This housing hangs the right leg of a powered walking frame from a fork and takes the hip drive's 58 N m peak; positions are from the hip axis and the leg bar's mid-plane. The fork's 10 mm fore-and-aft pin lies 60 mm up and 10 mm out, in 12 mm bushes with 1 mm flanges between cheeks 32.4 mm apart, and the swing must end at 30° out and 11° in, on cheek corners of 12 mm radius centred 8 mm beside the pin and on a bridge 17 mm above it. The drive hub, a 45 mm cup with a 62 mm flange, six M4 threads and two 4 mm dowels on a 54 mm circle, seats 5 mm inboard and sends its lead along the axis through a 9 mm hole, a gear turns from 31 mm out, the thigh's keel arrives level 40 mm below the axis at 32° back, a stop block with two M3 screws fills the front top corner, and a cable clip takes an M4 screw in the top, 25 mm out and 31 mm behind the axis; five are needed a year.

Three contacts fix this shape: the pin, the hub and the end stops. It is milled from 6061-T6 plate, 40 mm thick, and ends 1 mm short of the gear.

The hub seats on a 5 mm floor. A 44.9 mm pilot enters its mouth with 0.1 mm of play and leads it in; the two dowels, in 4.03 mm holes, centre it, while countersunk screws keep the inner face smooth beside the wearer.

The lug is 30 mm wide, which leaves 0.2 mm at each bush flange. Its square inner corner, 12 mm across and 15 mm up from the pin, meets the bridge at 11°. The body's flat top lies 16 mm below the pin, so the cheek's round corner lands on it at 30°: 8 sin 30° + 12 = 16.

At the rear, a level land 40 mm below the axis meets the keel squarely. With a lever of about 35 mm, 58 N m presses there with 1.7 kN. The front top corner is rebated 8 mm, so that solid metal backs the stop block. Pocket walls are 4 mm and the roof 6 mm.

CAD program (build123d, mm):

```python
"""Hip housing right, from the hip axis and the leg bar's mid-plane: x outward, y forward, z up.

The left housing, whose y points backward, is drawn first and then mirrored.
"""

import functools
import math
from typing import NamedTuple
from build123d import *

PIVOT_X, PIVOT_Z = 10, 60  # abduction pin, from the hip axis
HIP_STOPS = (-32, 122)
PITCH = {2: 0.4, 3: 0.5, 4: 0.7, 5: 0.8, 6: 1}
CLEAR = {3: 3.4, 4: 4.5, 5: 5.5, 6: 6.6}
SUNK_HEAD = 2.24  # ISO 10642 head, in diameters
DRILL_POINT = 140
LEAD_IN = 0.5
DOWEL_SLIP = 0.03  # an ISO 8734 dowel is set in one piece with retaining compound, and slides in the others
BAR_T = 20
POCKET_R = 5.5
HUB_X = (-5, 19)
HUB_BORE = 45
FLANGE_CIRCLE, FLANGE_SCREWS, LEAD_HOLE = 54, 6, 9
HOUSING_X, HOUSING_Y = (-10, 30), 40
HOUSING_TOP = 44
HOUSING_BEVEL = 20
WINDOW, WINDOW_X = 54, 6
WALL, ROOF, HOUSING_FLOOR = 4, 6, HUB_X[0] - HOUSING_X[0]
BOSS_D, BOSS_X = HUB_BORE - 0.1, 0  # the pilot in the hub's mouth
LUG_W, LUG_R, HIP_LUG_TOP = 30, 12, 15
CLIP_AT = (25, 31)
HIP_STOP_Z = 24
HIP_STOP_Y = (-32, -48)
HIP_STOP_SCREWS = [(7, 34), (23, 34)]
HEEL_R = 8.5
HIP_HEEL = 27
PIN_BUSH = (10, 12, 10, 18)
OUT = (1, 0, 0)
IN = (-1, 0, 0)
REAR = (0, 1, 0)
FRONT = (0, -1, 0)
UP = (0, 0, 1)


class Holes(NamedTuple):
    """Holes of one kind (drill, tap, ream, bore, recess, or a bore's second lead-in), made from the side `way`. mouth: diameter of the countersink or lead-in."""
    kind: str
    way: tuple
    at: list
    d: float
    depth: float
    through: bool = False
    mouth: float = 0


def clearance(way, at, size, depth, sunk=False):
    return Holes("drill", way, at, CLEAR[size], depth, True, SUNK_HEAD * size * sunk)


def drilled_size(holes):
    """Diameter and full depth of the drill that comes before a tap or a reamer."""
    if holes.kind == "tap":
        return holes.d - PITCH[holes.d], holes.depth + 2 * PITCH[holes.d]
    return (round(holes.d - 0.2, 1), holes.depth + 0.7) if holes.kind == "ream" else (holes.d, holes.depth)


def cut_holes(*groups):
    for holes in groups:
        r, depth = holes.d / 2, holes.depth
        section = [(0, 0), *([(holes.mouth / 2, 0), (r, r - holes.mouth / 2)] if holes.mouth else [(r, 0)]), (r, -depth)]
        if not holes.through and holes.kind in ("tap", "ream"):
            core, deep = drilled_size(holes)
            section += [(core / 2, -depth), (core / 2, -deep), (0, -deep - core / 2 / math.tan(math.radians(DRILL_POINT / 2)))]
        else:
            section += [(0, -depth)]
        add([Plane(at, z_dir=holes.way) * turned(tuple(section)) for at in holes.at], mode=Mode.SUBTRACT)


@functools.cache
def turned(section):
    """A section of (radius, height) points, revolved about z."""
    with BuildPart(mode=Mode.PRIVATE) as piece:
        with BuildSketch(Plane.XZ):
            Polygon(*section, align=None)
        revolve(axis=Axis.Z)
    return piece.part


def outline(*corners):
    """A sketch through (u, v) corners; a third number rounds that corner."""
    with BuildSketch(mode=Mode.PRIVATE) as sketch:
        Polygon(*[corner[:2] for corner in corners], align=None)
        for u, v, radius in (corner for corner in corners if len(corner) == 3):
            fillet(sketch.vertices().sort_by_distance((u, v, 0))[0], radius)
    return sketch.sketch


def oblong(u0, u1, v0, v1, radius=0):
    return outline(*[(u, v, radius) if radius else (u, v) for u, v in ((u0, v0), (u1, v0), (u1, v1), (u0, v1))])


def along_x(sketch, x0, x1, mode=Mode.ADD):
    """Extrudes a sketch of (y, z)."""
    extrude(Plane.YZ.offset(x0) * sketch, amount=x1 - x0, dir=OUT, mode=mode)


def along_y(sketch, y0, y1, mode=Mode.ADD):
    """Extrudes a sketch of (x, z)."""
    extrude(Plane.XZ.offset(-y0) * sketch, amount=y1 - y0, dir=REAR, mode=mode)


def polar(radius, degrees):
    return Vector(radius * math.cos(math.radians(degrees)), radius * math.sin(math.radians(degrees)))


class Keel(NamedTuple):
    """A V under a motor bracket, whose flanks meet the housing's stops flat. land: from the joint axis to a flank's plane."""
    deep: float
    wide: float
    flank: float
    land: float


HIP_KEEL = Keel(6, 34, -HIP_STOPS[0], HOUSING_Y)
FLANGE_TAPS = [tuple(polar(FLANGE_CIRCLE / 2, 360 * k / FLANGE_SCREWS))[:2] for k in range(FLANGE_SCREWS)]
FLANGE_DOWELS = [(0, side * FLANGE_CIRCLE / 2) for side in (-1, 1)]


def lead_hole(x, depth):
    """The torque gauges' lead and its plug pass on the joint's axis."""
    return Holes("drill", IN, [(x, 0, 0)], LEAD_HOLE, depth, True, LEAD_HOLE + 2)


BOSS_T = BOSS_X - HOUSING_X[0]
FLANGE_HOLES = [
    clearance(IN, [(HOUSING_X[0], y, z) for z, y in FLANGE_TAPS], 4, HOUSING_FLOOR, sunk=True),
    Holes("ream", IN, [(HOUSING_X[0], y, z) for z, y in FLANGE_DOWELS], 4 + DOWEL_SLIP, HOUSING_FLOOR, True, 4.6),
    lead_hole(HOUSING_X[0], BOSS_T),
]


def housing_window():
    return oblong(-HOUSING_Y - BAR_T, HOUSING_Y + BAR_T, -WINDOW / 2, WINDOW / 2)


def housing_room(*corners):
    """The pocket for the hub."""
    return outline(*[(*corner, POCKET_R) for corner in corners])


def flange_seat(room):
    """The pocket's floor, round the pilot."""
    with BuildSketch(mode=Mode.PRIVATE) as seat:
        add(room)
        Circle(BOSS_D / 2, mode=Mode.SUBTRACT)
    return seat.sketch


def hollow_housing(room):
    along_x(room, BOSS_X, HOUSING_X[1], Mode.SUBTRACT)
    along_x(flange_seat(room), HUB_X[0], BOSS_X, Mode.SUBTRACT)
    along_x(housing_window(), WINDOW_X, HOUSING_X[1], Mode.SUBTRACT)


ROOM_Y = HOUSING_Y - WALL
LUG_TOP = PIVOT_Z + HIP_LUG_TOP
HIP_HOUSING_HOLES = [
    *FLANGE_HOLES,
    Holes("ream", FRONT, [(PIVOT_X, -LUG_W / 2, PIVOT_Z)], PIN_BUSH[1], LUG_W, True, PIN_BUSH[1] + 2 * LEAD_IN),
    Holes("tap", FRONT, [(x, HIP_STOP_Y[0], z) for x, z in HIP_STOP_SCREWS], 3, 9),
    Holes("tap", UP, [(*CLIP_AT, HOUSING_TOP)], 4, ROOF + 2, True),
]


def hip_outline(top=HOUSING_TOP):
    """The keel meets the land under its rear corner at the end of extension."""
    y, z, bevel, land = HOUSING_Y, HOUSING_TOP, HOUSING_BEVEL, -HIP_KEEL.land
    return outline((-y, top), (-y, bevel - z), (bevel - y, -z), (y - bevel, -z), (HIP_HEEL, land, HEEL_R), (y, land), (y, top))


def hip_room():
    y, z, bevel, front = ROOM_Y, HOUSING_TOP - WALL, HOUSING_BEVEL - 2, HIP_STOP_Y[0] + 12
    return housing_room((front, HOUSING_TOP - ROOF), (front, HIP_STOP_Z + 2), (-y, HIP_STOP_Z - 12), (-y, bevel - z), (bevel - y, -z), (y - bevel, -z), (y, bevel - z), (y, HOUSING_TOP - ROOF))


def hip_lug_profile():
    """Its square inner corner ends adduction against the fork's bridge."""
    return outline((PIVOT_X - LUG_R, HOUSING_TOP), (PIVOT_X + LUG_R, HOUSING_TOP), (PIVOT_X + LUG_R, LUG_TOP, LUG_R), (PIVOT_X - LUG_R, LUG_TOP))


def hip_rebate():
    return oblong(HOUSING_X[0] - BAR_T, HOUSING_X[1] + BAR_T, HIP_STOP_Z, HOUSING_TOP + BAR_T)


@functools.cache
def make_hip_housing_left():
    with BuildPart() as housing:
        along_x(hip_outline(), *HOUSING_X)
        along_y(hip_lug_profile(), -LUG_W / 2, LUG_W / 2)
        hollow_housing(hip_room())
        along_y(hip_rebate(), -HOUSING_Y, HIP_STOP_Y[0], Mode.SUBTRACT)
        cut_holes(*HIP_HOUSING_HOLES)
    return housing.part


piece = make_hip_housing_left()

with BuildPart() as twin:
    mirror(piece, about=Plane.XZ)

result = twin.part
```
